An axial seal is pressed on a 40.01 mm motor shaft, and this part stops it at the right depth, so that its lip bends by 1.2 mm. Measured back from the motor's flange face, the seal's steel sleeve, from 20.0 to 20.8 mm in radius, must stop with its inner end at 7.5 mm. A circlip on the shaft offers its front face at 16.25 mm. All this turns at up to 2000 rpm inside a fixed 53 mm hole. The part slides on from the front after the circlip, and takes the push when the seal is pressed on. The motor's maker needs 1500 a year.

The length does the work here: 16.25 − 7.5 = 8.75 mm, faced square at both ends so that the seal stands true. An error in it would go straight into the bend of the lip.

I turn the ring from S355 tube, since it only takes a push along its axis. The bore is 40.1 mm, free to slide by hand, yet close enough for the end to meet the seal's thin sleeve over nearly its full width. A 0.5 mm chamfer at the rear end leads it on to the shaft. The front end stays sharp, because a chamfer there would take away most of that contact.

The outside is 46 mm. That gives a wall of almost 3 mm and leaves 3.5 mm to the fixed hole all round. An oil film is enough against rust.

The model, in build123d:

```python
"""Seal spacer. z = 0 is its front end, 7.5 mm behind the motor's flange face; z points to the rear."""

from build123d import *

LEAD_IN = 0.5
FRONT_BEARING_X = 18
CLIP_T = 1.75
SEAL_X = 2.5
SEAL_L = 5
SEAL_SPACER, SEAL_SPACER_L = (40.1, 46), FRONT_BEARING_X - CLIP_T - SEAL_X - SEAL_L


def outline(points, plane=Plane.XZ):
    """A face through the points, with the corners rounded that give a radius."""
    corners = [tuple(p[:2]) for p in points]
    if sum(a[0] * b[1] - b[0] * a[1] for a, b in zip(corners, corners[1:] + corners[:1])) < 0:
        corners.reverse()
    with BuildSketch(plane) as sketch:
        Polygon(*corners, align=None)
        for u, v, radius in (p for p in points if len(p) == 3):
            fillet(sketch.vertices().sort_by_distance((u, v, 0))[0], radius)
    return sketch.sketch


SEAL_SPACER_BORE = [(SEAL_SPACER[0] / 2 + LEAD_IN, SEAL_SPACER_L), (SEAL_SPACER[0] / 2, SEAL_SPACER_L - LEAD_IN), (SEAL_SPACER[0] / 2, 0)]

with BuildPart() as part:
    revolve(outline(SEAL_SPACER_BORE + [(SEAL_SPACER[1] / 2, 0), (SEAL_SPACER[1] / 2, SEAL_SPACER_L)]), Axis.Z)

result = part.part
```
